In a compressor's cooler, a fan blows room air between flat aluminium tubes that carry hot oil or hot compressed air. This part fills the gap between two tubes and passes their heat to the air.

- Gap between the tubes: 10 mm.
- Tubes are 80 deep in the direction of the air.
- Each part fills half a row, so 340 long.
- It must touch both tubes along its whole length and conduct heat well into them; the core is heated as a whole to join it.
- Room air up to 40 °C, with workshop dust; the core is blown clean from time to time.
- 52,800 a year.

Air takes up heat poorly, so the job is surface in a small space. A thin strip folded to and fro gives it: 0.2 mm sheet, 10 high, with 200 walls at a pitch of 1.7. One piece has about 200 × 10 × 80 × 2 = 0.32 m² of wall.

The sheet is 3003 with a brazing clad. In the furnace the clad melts and joins every crest to its tube, so no solder has to be placed at thousands of contacts.

Along the air's path the fin is slit into four strips of 20 mm, each shifted by half a pitch from the next. Every strip meets the air with a fresh edge, which breaks up the slow layer that would grow along an 80 mm wall.

The clear gap between walls is 1.5 mm within a strip. The next strip's edges stand in the middle of it and leave (1.5 − 0.2) / 2 = 0.65 mm on either side, so coarser dust and lint catch there until the core is blown clean. A finer pitch would add surface, but would hold more dust.

The folded length is 338.5, which leaves a little room in the half row. At this number the strip is folded by machine from coil.

The model, in CadQuery:

```python
"""Cooler fin."""

import cadquery as cq

CORE_L = 680
CORE_T = 80
FIN_H = 10
FIN_T = 0.2
FIN_PITCH = 1.7
FIN_STRIP = 20  # the fins are slit and offset

FIN_WALLS = round(CORE_L / (2 * FIN_PITCH))  # two fins to a row


def folds(walls, pitch, high):
    """A folded strip: where it starts and ends, and the corners of its upper and lower side."""
    half, crests = FIN_T / 2, (high - FIN_T / 2, FIN_T / 2)
    sides = [[(pitch * k - side * (-1) ** k, crests[(k + n) % 2] + side) for k in range(walls) for n in (1, 0)] for side in (half, -half)]
    return -half, pitch * (walls - 1) + half, sides


start, end, sides = folds(FIN_WALLS, FIN_PITCH, FIN_H)
plain = [(start, 0), *sides[0][1:-1], (end, 0), *sides[1][::-1]]
upper, lower = ([(x + FIN_PITCH / 2, z) for x, z in side[:-2]] for side in sides)
offset = [(start, 0), (start, FIN_T), *upper, (end, FIN_H), (end, FIN_H - FIN_T), *lower[::-1]]

fin = cq.Workplane("XZ")
for k in range(CORE_T // FIN_STRIP):
    strip = (
        cq.Workplane("XZ", origin=(0, FIN_STRIP * (k + 1), 0))
        .polyline(offset if k % 2 else plain)
        .close()
        .extrude(FIN_STRIP)
    )
    fin = fin.union(strip) if k else strip

result = fin
```
